Needed: a holder for the magnetic ring that shows a robot joint's output angle. It sits on the rear of a thin aluminium tube that turns at up to 32 rpm. Distances run rearward from a shoulder on the tube.

- Tube: Ø19.97 behind the shoulder, Ø21 ahead of it, bored 18 mm.
- Code ring: 20.5 × 34 × 1 mm, 2 g, bonded, with its front face at 4.3 mm and its rear face at 5.3 mm. It must run true, and nothing may stand behind it.
- Surrounding cup: bore Ø37, turning at up to 2,592 rpm. Its floor is 0.4 mm ahead of the shoulder.
- Key access: Ø2.4 holes through the cup's wall, 90° apart, at 1.9 mm.

The holder must not slip round the tube, yet has to slide off by hand whenever the tube is withdrawn for service. Yearly number: 600.

Only a 2 g ring is carried, so light 6061 is enough, turned and anodised. The Ø20 bore slips on the tube with 0.03 mm of play and the front face stops at the shoulder. Two M2 set screws, 90° apart and 1.9 mm behind the shoulder, line up with the cup's key holes and stop it from slipping. On a plain tube, loosening them does not surely free the hub: their points raise burrs on the aluminium, and the play leaves only 0.015 mm a side for these. The tube's designer is therefore asked for a groove 2 mm wide and 0.2 mm deep, centred 1.9 mm behind the shoulder, which keeps the burrs below the bore and leaves a wall of about 0.8 mm. Until the tube has this groove, the hub does not surely slide off by hand.

The boss is Ø28, which gives a 4 mm wall: the full length of an M2 × 4 set screw, so nothing sticks out toward the spinning cup.

The ring's own bore leaves only about 0.27 mm round the tube, too little for a spigot. It is centred from outside instead, in a Ø34.05 recess with a 0.8 mm rim. The rim is Ø35.6, 0.7 mm clear of the cup, and ends 0.3 mm short of the ring's rear face. Bore and recess are cut in one holding, so the ring runs true to the tube.

The part in CadQuery (millimetres):

```python
"""Output hub. Slips on the tube up to its shoulder, and is held by two set screws. Its rim centres the output's code ring.

Z = 0 is the code ring's rear face, 5.3 mm behind the shoulder, and Z points forward.
"""

import cadquery as cq

BOND = 0.05  # room for retaining compound
EDGE, LEAD = 0.2, 0.3  # broken edge, lead-in
OD = 90
HUB_H = 6
COVER_H = 21
Z_SEAM = HUB_H + COVER_H
TAIL_BEARING = (20, 27, 4)
SKIRT_H = 5
Z_SHELF = Z_SEAM + SKIRT_H
EAR_T = 2.5
AIR_GAP = 0.2
ARMATURE_T = 2
LINING_T = 0.5
BRAKE_CORE_T = 1
FLATS_LEAD = 0.5
Z_POLE = Z_SHELF - EAR_T
Z_ARMATURE = Z_POLE - AIR_GAP - ARMATURE_T
Z_BRAKE_CORE = Z_ARMATURE - LINING_T - BRAKE_CORE_T
Z_FLATS = Z_BRAKE_CORE - FLATS_LEAD - 0.1
OUTPUT_CODE = (20.5, 34)
CODE_T = 1
CARRIER_T = 1.7
CARRIER_H = 6.4
HUB_WEB = 1
OUTPUT_HUB_D = 35.6
OUTPUT_BOSS_D = 28
KEYHOLE_D = 2.4
Z_CODE_SEAT = Z_FLATS - CARRIER_H
Z_CODE = Z_CODE_SEAT - CODE_T
Z_TUBE_SHOULDER = Z_FLATS - CARRIER_T - 0.4
Z_SET_SCREW = Z_CODE_SEAT + HUB_WEB + KEYHOLE_D / 2 + 0.2  # over the middle of the groove asked for in the tube, which is to take the screws' burrs

SET_SCREW_ANGLES = (180, 270)
OUTPUT_HUB = [
    (OUTPUT_HUB_D, Z_CODE + LEAD), (OUTPUT_HUB_D, Z_CODE_SEAT + HUB_WEB), (OUTPUT_BOSS_D, Z_CODE_SEAT + HUB_WEB),
    (OUTPUT_BOSS_D, Z_TUBE_SHOULDER - EDGE), (OUTPUT_BOSS_D - 2 * EDGE, Z_TUBE_SHOULDER),
    (TAIL_BEARING[0] + 2 * EDGE, Z_TUBE_SHOULDER), (TAIL_BEARING[0], Z_TUBE_SHOULDER - EDGE),
    (TAIL_BEARING[0], Z_CODE_SEAT),
    (OUTPUT_CODE[1] + BOND, Z_CODE_SEAT), (OUTPUT_CODE[1] + BOND, Z_CODE + LEAD)]


def radial_hole(angle, diameter, z):
    """A cutter for a hole from the axis outward."""
    return (
        cq.Workplane("YZ", origin=(0, 0, z))
        .circle(diameter / 2)
        .extrude(OD / 2)
        .rotate((0, 0, 0), (0, 0, 1), angle)
    )


hub = (
    cq.Workplane("XZ")
    .polyline([(d / 2, z - Z_CODE) for d, z in OUTPUT_HUB])
    .close()
    .revolve(360, (0, 0, 0), (0, 1, 0))
)
for angle in SET_SCREW_ANGLES:
    hub = hub.cut(radial_hole(angle, 2, Z_SET_SCREW - Z_CODE))

result = hub
```
